- Carries water from a rotor's hub to a jet tip, whose slanted jet helps to turn the rotor.
- Datum: the rotor's axis; distances run outward.
- Hub: G1/4 port with a 21 mm spot face at 21, and a bonded seal 2 thick on it. Tightened with a spanner to 25 N m.
- Tip: a 12.5 mm collar sits on the tube's end, sealed by an O-ring 5 × 1.5. The orifice, 1.1 mm, is 13 beyond that end.
- A cap with an M14 × 1 thread, 20 mm across, clamps the tip; it reaches 7.5 back over the tube's end.
- The jet pushes with 27 N, slanted 16°, and must give at least 0.6 N m.
- Up to 250 bar; sewage and grit.
- 60 a year.

The torque sets the length: 0.6 / (27 × sin 16°) puts the orifice at least 81 mm out. The tube's end is at 80.5 and the orifice at 93.5, which gives 0.70 N m.

It is turned from 316 bar of 20 mm, the cap's own diameter. A collar of 20 seats on the bonded seal, and a hexagon of 15 next to it takes the spanner close to the thread.

The bore is 6.5. At the stud's relief, 11.3 across, tightening pulls hardest: 25 / (0.2 × 0.0132) = 9.5 kN on 67 mm² is 141 MPa, and 316 yields at about 205. Near the end the bore narrows to 4.5. That leaves a floor for the O-ring, which sits in a recess 8 across and 1.15 deep and is squeezed by 0.35. A 6.5 bore would leave it a ledge of only 0.75.

The M14 end is 8 long, so the cap stops 0.5 short of the shoulder and clamps the tip.

The model, in CadQuery:

```python
"""Jet tube. Z runs outward from its inner end, which lies 11 from the rotor's axis."""

import math
import cadquery as cq

EDGE = 0.5  # chamfer of turned edges
M14_FINE = (14, 1, 13)
G14 = (13.16, 1.337, 11.8)
ARM_STUD_L, ARM_BORE = 12, 6.5  # ISO 1179 G1/4 studs
ARM_RELIEF = (11.3, ARM_STUD_L - 2.5, ARM_STUD_L)
ARM_COLLAR_D, ARM_COLLAR_Z = 20, ARM_STUD_L + 2.5  # seats on the bonded seal
JET_D, JET_AF, JET_BODY_Z, JET_SHOULDER_Z, JET_L = 20, 15, 22, 61.5, 69.5
JET_THROAT_D, JET_THROAT_Z = 4.5, 55
JET_RELIEF = (12.6, JET_SHOULDER_Z, JET_SHOULDER_Z + 2)
TIP_RING, TIP_RING_DEPTH = (5, 1.5), 1.15  # O-ring under the tip


def point_length(d):
    """Of a 140 degree drill."""
    return d / 2 * math.tan(math.radians(20))


ARM_STUD = [
    (G14[0] - 2, 0),
    (G14[0], 1),
    (G14[0], ARM_RELIEF[1]),
    (ARM_RELIEF[0], ARM_RELIEF[1]),
    (ARM_RELIEF[0], ARM_RELIEF[2]),
    (ARM_COLLAR_D, ARM_STUD_L),
]
JET_OUTSIDE = ARM_STUD + [
    (JET_D, JET_SHOULDER_Z - EDGE),
    (JET_D - 2 * EDGE, JET_SHOULDER_Z),
    (JET_RELIEF[0], JET_RELIEF[1]),
    (JET_RELIEF[0], JET_RELIEF[2]),
    (M14_FINE[0], JET_RELIEF[2]),
    (M14_FINE[0], JET_L - 0.75),
    (M14_FINE[0] - 2 * 0.75, JET_L),
]
TIP_RECESS_D = TIP_RING[0] + 2 * TIP_RING[1]

bore = [
    (ARM_BORE, 0),
    (ARM_BORE, JET_THROAT_Z),
    (JET_THROAT_D, JET_THROAT_Z + point_length(ARM_BORE - JET_THROAT_D)),
    (JET_THROAT_D, JET_L),
]
tube = (
    cq.Workplane("XZ")
    .polyline([(d / 2, z) for d, z in JET_OUTSIDE + bore[::-1]])
    .close()
    .revolve(360, (0, 0, 0), (0, 1, 0))
)
tip_recess = (
    cq.Workplane("XY")
    .workplane(offset=JET_L)
    .circle(TIP_RECESS_D / 2)
    .extrude(-TIP_RING_DEPTH)
)
hexagon = (
    cq.Workplane("XY")
    .workplane(offset=ARM_COLLAR_Z)
    .circle(JET_D)
    .polygon(6, JET_AF / math.cos(math.radians(30)))
    .extrude(JET_BODY_Z - ARM_COLLAR_Z)
)

result = tube.cut(tip_recess).cut(hexagon)
```
